Design the flat base of a 37 g guarded quadcopter, 200 a year, which joins four motors to a central stack and carries the cell underneath. From its centre, the motors stand on top at (±26.5, ±26.5) mm, each held from below by three M1.4 x 3.5 screws on a 6.6 mm circle, one of them outward on the diagonal, into a 1.8 mm thick foot; a 1.5 mm shaft end spins 0.6 mm below each foot. Four M2 screws rise at 18 mm from the centre on both axes, two 1.5 mm square rubber straps hook in at (±21.5, ±9.5), and a 10 mm foam disc sticks under the centre, while solder pads above at (-3.5, -12.7), (2.3, 14.0) and (3.3, 12.9) must be reached from below. A 1 m fall on one motor puts about 0.07 J into the plate, which must spring back, and radio aerials and open solder joints lie close above it.

The plate has to be springy, light and non-conducting, so I rout it from 2 mm glass-epoxy laminate. That thickness leaves the motor screws 1.5 mm of thread in the foot, five turns.

Each motor hangs on two struts 1.8 mm wide that bend in to a 2.4 mm cross. At 40 N on a motor, each strut carries 20 N over about 25 mm. That is 500 N mm on 1.2 mm³, or some 415 MPa, about the laminate's strength. With an estimated 7 mm of travel it stores 0.14 J, twice the fall.

The areas between struts and cross stay open, which saves mass and lets the iron reach the three pads. An 11 mm hub seats the foam disc. The post eyes are 5 mm across round 2.2 mm holes. The strap tabs sit on the inner side of the side struts, so their holes do not weaken them. A 3.2 mm hole clears each shaft end. All inner corners are rounded to 1 mm.

The part in build123d (millimetres):

```python
"""Frame plate."""

import math
from build123d import *

MOTOR_PITCH = 53  # 75 on the diagonal
POST_PITCH = 25.5  # standard whoop board square, turned 45 degrees
ARM = MOTOR_PITCH / 2
POST_R = POST_PITCH / math.sqrt(2)
PLATE_T = 2
STRUT_W = 1.8
END_APEX = 22.5  # front and rear struts bend in to here
SIDE_APEX = 23
CROSS_W = 2.4  # cross between the posts, under the board
CROSS_HUB_D = 11  # seat of the battery pad
EYE_D = 5
POST_HOLE = 2.2  # M2
PAD_D = 6
PAD_LOBE_D = 3.4
MOTOR_HOLE = 1.6  # M1.4
SHAFT_RELIEF = 3.2
TAB_X, TAB_Y = 21.5, 9.5
TAB_D = 4.6
TAB_HOLE = POST_HOLE
PLATE_FILLET = 1
FOOT_PCD = 6.6  # standard whoop motor foot, 3 x M1.4
ROTORS = {
    "front right": (-1, -1, -1, 32),
    "front left": (1, -1, 1, 7),
    "rear left": (1, 1, -1, 72),
    "rear right": (-1, 1, 1, 1),
}


def polar(radius, angle):
    return (radius * math.cos(math.radians(angle)), radius * math.sin(math.radians(angle)))


MOTOR_FEET = [Location((sx * ARM, sy * ARM), math.degrees(math.atan2(sy, sx))) for sx, sy, _, _ in ROTORS.values()]
MOTOR_SCREWS = [foot * Pos(*polar(FOOT_PCD / 2, a)) for foot in MOTOR_FEET for a in (0, 120, 240)]
POSTS = [polar(POST_R, a) for a in (180, 270, 0, 90)]  # right, front, left, rear
TABS = [(sx * TAB_X, sy * TAB_Y) for sx in (-1, 1) for sy in (-1, 1)]

# A 1 m fall on one motor puts 0.07 J into the plate; the rest sets the craft turning.
with BuildPart() as plate:
    with BuildSketch():
        for sx, sy, _, _ in ROTORS.values():
            for apex in ((0, sy * END_APEX), (sx * SIDE_APEX, 0)):
                span = Vector(sx * ARM, sy * ARM) - Vector(apex)
                with Locations(Vector(apex) + span / 2):
                    SlotCenterToCenter(span.length, STRUT_W, rotation=math.degrees(math.atan2(span.Y, span.X)))
        Rectangle(2 * SIDE_APEX, CROSS_W)
        Rectangle(CROSS_W, 2 * END_APEX)
        Circle(CROSS_HUB_D / 2)
        with Locations(*POSTS):
            Circle(EYE_D / 2)
        with Locations(*TABS):
            Circle(TAB_D / 2)
        with Locations(*MOTOR_FEET):
            Circle(PAD_D / 2)
        with Locations(*MOTOR_SCREWS):
            Circle(PAD_LOBE_D / 2)
        offset(amount=PLATE_FILLET)
        offset(amount=-PLATE_FILLET)
    extrude(amount=PLATE_T)
    for places, d in ((POSTS, POST_HOLE), (TABS, TAB_HOLE), (MOTOR_FEET, SHAFT_RELIEF), (MOTOR_SCREWS, MOTOR_HOLE)):
        with Locations(*places):
            Hole(d / 2)

result = plate.part
```
